Hose water must not get under the terminal box of a servo motor, where six leads come up out of the body through two holes. Places are in mm from the box's middle, x across and y to the rear. The box base is 54 × 86 mm and sits on a flat about 51 mm wide, which a joint between two body parts crosses at y = 5. The leads' rubber grommets have 14 mm rims at (-5, -20.5) and (7, 30). Four metal feet under the base, 6.2 mm across at the root, stand on the body at (±17, -13) and (±14.5, 17.5) and fix the gap at 1 mm; they also carry the earth, so nothing may lie under them. The body may reach 105 °C. 3,000 are needed a year.

The gap is fixed by metal feet, so the seal has to be soft enough to close to 1 mm under a few small screws and to follow the joint at y = 5. Closed-cell silicone sponge, 1.5 mm thick, is squeezed by a third and stands 105 °C.

The sheet covers nearly the whole base, 52 × 86 mm with 4 mm corners. A narrow frame would not do, since water in the joint could rise inside it and reach the windows and screw holes. At 52 mm it lies 1 mm inside the base on each side and just covers the flat.

Two 15 mm windows clear the grommet rims, and four 7 mm holes clear the feet, so metal meets metal there. The narrowest web, between the front window and a foot, is still 3.1 mm. The outline is flat and simple, so it is die-cut in one stroke.

CAD program (CadQuery, mm):

```python
"""Base gasket."""

import cadquery as cq

BOX_L = 86
BOX_R = 4
GASKET_T = 1.5
GASKET_W = 52
FOOT_HOLE = 7
LEAD_HOLE, ENCODER_HOLE = (-5, -20.5), (7, 30)
WINDOW_D = 15
BASE_FRONT_SCREWS, BASE_REAR_SCREWS = [(-17, -13), (17, -13)], [(-14.5, 17.5), (14.5, 17.5)]
BASE_SCREWS = BASE_FRONT_SCREWS + BASE_REAR_SCREWS

gasket = (
    cq.Workplane("XY")
    .rect(GASKET_W, BOX_L)
    .extrude(GASKET_T)
    .edges("|Z")
    .fillet(BOX_R)
    .faces(">Z")
    .workplane(origin=(0, 0, GASKET_T))
    .pushPoints([LEAD_HOLE, ENCODER_HOLE])
    .hole(WINDOW_D)
    .faces(">Z")
    .workplane(origin=(0, 0, GASKET_T))
    .pushPoints(BASE_SCREWS)
    .hole(FOOT_HOLE)
)

result = gasket
```
